- Covers the green position lamp at the outer end of a drone's motor pod, and must pass its light outward.
- It sits on a nearly upright flat seat, 40 mm wide, which ends 15.5 mm below the underside of a metal hood.
- The lamp shines through a window in that seat, 24 mm wide, from 1 to 12.5 mm below the hood. The pod's seam runs along the window's top.
- The hood stands out 12 mm from the seat and shades the lens.
- Sun, rain, spray mist and stones thrown up on landing; 0 to 50 °C.
- There are no screw points on the seat.
- Needed: 18,000 a year.

Flying stones rule out a brittle lens, so this is polycarbonate, tinted green and injection moulded as an open box. Its rim is bonded to the seat. The grade must be UV-stabilised, as plain polycarbonate yellows and turns brittle in the sun.

The box is 36 x 14 mm at the rim. Its lower wall then lands below the window, its sides land well outside it, and its upper wall covers the seam close under the hood. It is 11 mm deep, so the hood covers it.

The wall is 1.6 mm all round, and the sides taper by 6°, which lets the box leave a plain two-plate mould. The box's inside corners have a radius of at least 1 mm, as polycarbonate cracks from sharp ones, the more so near chemicals. Three low cones, 7 mm across and 10 mm apart, stand on the front. Plain cones would meet it in sharp inside corners, 155° wide, where the surface turns by 25°, on the side that the spray mist reaches; so their feet have a radius of 1 mm too.

The part in CadQuery (millimetres):

```python
"""Lamp lens. Its rim lies on the seat at z = 0, x runs along the seat and z points outward.
The origin is the middle of the rim, 7.1 mm below the hood's underside."""

from math import radians, tan
import cadquery as cq

CORNER_R = 1  # the radius of the corners inside the box and at the cones' feet
LENS_L = 11
LENS_W = 36
LENS_H = 14
LENS_WALL = 1.6
LENS_SPOT_D, LENS_SPOT_PITCH = 7, 10


def slope(angle):
    return tan(radians(angle))


def boss(at, d, length, taper=0):
    """A round boss from a point along z, narrowing by the taper."""
    return (
        cq.Workplane("XZ")
        .polyline([(0, 0), (d / 2, 0), (d / 2 - length * slope(taper), length), (0, length)])
        .close()
        .revolve(360, (0, 0, 0), (0, 1, 0))
        .translate(at)
    )


def lens_body(inset=0):
    outline = (
        cq.Sketch()
        .rect(LENS_W - 2 * inset, LENS_H - 2 * inset)
        .vertices()
        .fillet(4 - inset)
    )
    return cq.Workplane("XY").placeSketch(outline).extrude(LENS_L - inset, taper=6)


core = lens_body(LENS_WALL).faces(">Z").edges().fillet(CORNER_R)
lens = lens_body().cut(core)
for x in (-LENS_SPOT_PITCH, 0, LENS_SPOT_PITCH):
    lens = lens.union(boss((x, 0, LENS_L), LENS_SPOT_D, 0.6, 65))
lens = (
    lens.edges("%CIRCLE")
    .filter(lambda edge: abs(edge.radius() - LENS_SPOT_D / 2) < 0.01)
    .fillet(CORNER_R)  # the cones' feet
)

result = lens
```
